On the right of a child's stepping trainer, this piece holds the hip joint and gearmotor between two posts, against 225 N m of hip torque and 600 N acting 89 mm from the machine's centre plane. With x forward and z up from the hip axis, and y out from the centre plane, the posts' faces lie at x −51 and 114, with M8 bolts, driven through the posts into weld nuts on this piece, at z −65 and −121, y 281 (rear) and 293 (front); the joint's 52 pilot sits on the axis with four M5 screws on a 63 circle, and the gearbox's 44 pilot 90 away, 77.5° below forward, with M6 screws ±12 along and ±32 across that line. The large gear turns inside y 207, the 40 mm pinion goes in through the 44 bore and its teeth end at y 210, a 16 mm stop pin stands at radius 62, 22° below forward, a guard takes M4 screws at (−27, −123), (93, −115) and (93, 20), a cover M5 screws at y 231, z 0 and −25, cables enter in front at y 254, z −103, and an arm shelf rests at z 38; 300 yearly.

Gears, joint and posts all meet here, so I make one open channel from 5 mm S235, laser cut and folded. The web carries the drive, and its two flanges lie against the posts.

The channel is 163 wide in a bay of 165. It slides in between the posts, and a shim takes up the rest. Hip torque reaches the flanges as 225 N m / 0.163 m = 1.38 kN each, and the rear one, nearer the joint, also takes 0.42 kN of the 600 N. Both loads act inboard of the bolts and so try to turn the flange: at the rear by up to 1.38 kN × 70 mm + 0.42 kN × 192 mm = 177 N m, or 3.2 kN on each of two M8 bolts 56 mm apart. With its half of the upright load, a bolt carries 3.3 kN; in class 8.8 it shears at about 17 kN.

The 52 and 44 bores are machined in one set-up after folding, because they alone fix the 90 mm gear centres. The web's inner face is at y 209, 2 mm clear of the large gear. The pinion's teeth reach 1 mm into the 44 bore, with 2 mm to spare all round. The web's top edge at z 38 supports the shelf.

The flanges reach y 306 at the bolts and are cut back to y 241 above them, where they take the cover's screws. The front flange has a 20 mm cable hole with a 9 mm slot from below, so leads go in with their plugs on.

The model, in CadQuery:

```python
"""Right hip bracket, built about the hip's axis: x forward, z up, and y = 0 on the web's inner face, 209 from the machine's centre plane; outward is -y.
The constants count x from the front of the posts, y from the centre plane and heights from the floor, unless they are taken from the hip's axis."""

import math
import cadquery as cq

SIDES = (-1, 1)
CLEAR = {3: 3.4, 4: 4.5, 5: 5.5, 6: 6.6, 8: 9, 10: 11}


def polar(r, angle):
    return r * math.cos(math.radians(angle)), r * math.sin(math.radians(angle))


def circle_of(diameter, count, first=0):
    return [polar(diameter / 2, first + 360 * k / count) for k in range(count)]


def turned_by(points, angle):
    c, s = polar(1, angle)
    return [(x * c - y * s, x * s + y * c) for x, y in points]


FRAME_TUBE_H = 25
COLUMN_L = 215
CONSOLE_Y = 293
CONSOLE_BOLTS = (684, 740)
SHELF_T = 3
SHELF_TOP = 846
HIP_X = -139
HIP_Z = 805
MODULE = 2
PINION_TEETH = 18
GEAR_TEETH = 72
GEAR_CENTRES, PINION_ANGLE = MODULE * (PINION_TEETH + GEAR_TEETH) / 2, -77.5
PINION_AT = polar(GEAR_CENTRES, PINION_ANGLE)
BRACKET_T, BRACKET_Y, BRACKET_END, BRACKET_Z = 5, 209, 306, (667, SHELF_TOP - SHELF_T)
BEND_R = 6
BAY_X, REAR_BOLT_Y, BOLT_EDGE = (FRAME_TUBE_H - COLUMN_L, -FRAME_TUBE_H), 281, 16
SHIM_T = 2  # the bracket goes in with this much play; a shim of 1 to 3 is picked to fill it
BRACKET_X = (BAY_X[0] + SHIM_T, BAY_X[1])
HIP_BARREL = 52
HIP_FLANGE_SCREWS = circle_of(63, 4, 45)
GEARBOX_PILOT, GEARBOX_HOLES = 44, (12, 32)  # the holes lie along and across the line of centres, outside the sector's sweep
GEARBOX_SCREWS = turned_by([(a * GEARBOX_HOLES[0], b * GEARBOX_HOLES[1]) for a in SIDES for b in SIDES], PINION_ANGLE)
HIP_STOP_R = 62
HIP_STOP_ANGLE = -22
HIP_STOP_D = 16
HIP_STOP_AT = polar(HIP_STOP_R, HIP_STOP_ANGLE)
GUARD_STANDOFFS = [(-27, -123), (93, -115), (93, 20)]
WELD_NUT_HOLE = 10.5
HIP_COVER_SCREWS = [(231, 780), (231, 805)]
TAP_D = 5  # threads are drawn at their major diameter
GROMMET_AT = (254, 702)
GROMMET_D = 20
CABLE_SLOT = 9  # leads are laid in from below with their plugs on, and the split grommet follows


def on_flange(y, z):
    """A point of a flange, from the centre plane and the floor to the bracket's own y and z."""
    return BRACKET_Y - y, z - HIP_Z


t, end, (low, high) = BRACKET_T, BRACKET_END - BRACKET_Y, (z - HIP_Z for z in BRACKET_Z)
rear, front = (x - HIP_X for x in BRACKET_X)
ear, shoulder = HIP_COVER_SCREWS[0][0] + 10 - BRACKET_Y, CONSOLE_BOLTS[1] + BOLT_EDGE - HIP_Z
cable_y, cable_z = on_flange(*GROMMET_AT)

# the folded sheet: a web with a flange at each end
inside = (
    cq.Workplane("XY")
    .box(front - rear - 2 * t, end, high - low, centered=False)
    .translate((rear + t, -end - t, low))
    .edges("|Z and >Y")
    .fillet(BEND_R)
)
bracket = (
    cq.Workplane("XY")
    .box(front - rear, end, high - low, centered=False)
    .translate((rear, -end, low))
    .edges("|Z and >Y")
    .fillet(BEND_R + t)
    .cut(inside)
)

# the flanges are cut back above the shoulder, up to the ears
above_shoulder = (
    cq.Workplane("XY")
    .box(400, end + 1 - ear, high + 1 - shoulder, centered=(True, False, False))
    .translate((0, -end - 1, shoulder))
    .edges("|X")
    .edges(">Y")
    .edges("<Z")
    .fillet(25)
)
bracket = bracket.cut(above_shoulder)

# holes in the web
web_holes = (
    cq.Workplane("XZ")
    .pushPoints([(0, 0)])
    .circle(HIP_BARREL / 2)
    .pushPoints([PINION_AT])
    .circle(GEARBOX_PILOT / 2)
    .pushPoints([HIP_STOP_AT])
    .circle(HIP_STOP_D / 2 + 0.1)
    .pushPoints(GUARD_STANDOFFS)
    .circle(CLEAR[4] / 2)
    .pushPoints([(PINION_AT[0] + x, PINION_AT[1] + z) for x, z in GEARBOX_SCREWS])
    .circle(CLEAR[6] / 2)
    .pushPoints(turned_by(HIP_FLANGE_SCREWS, PINION_ANGLE))
    .circle(TAP_D / 2)
    .extrude(t)
)
bracket = bracket.cut(web_holes)

# the cable's way through the front flange
cable_way = (
    cq.Workplane("YZ", origin=(front - t, 0, 0))
    .moveTo(cable_y, cable_z)
    .circle(GROMMET_D / 2)
    .extrude(t)
    .moveTo(cable_y, (low + cable_z) / 2)
    .rect(CABLE_SLOT, cable_z - low)
    .extrude(t)
)
bracket = bracket.cut(cable_way)

# bolts and cover screws in the flanges
for x, bolt_y in ((front - t, CONSOLE_Y), (rear, REAR_BOLT_Y)):
    flange_holes = (
        cq.Workplane("YZ", origin=(x, 0, 0))
        .pushPoints([on_flange(bolt_y, z) for z in CONSOLE_BOLTS])
        .circle(WELD_NUT_HOLE / 2)
        .pushPoints([on_flange(y, z) for y, z in HIP_COVER_SCREWS])
        .circle(TAP_D / 2)
        .extrude(t)
    )
    bracket = bracket.cut(flange_holes)

result = bracket
```
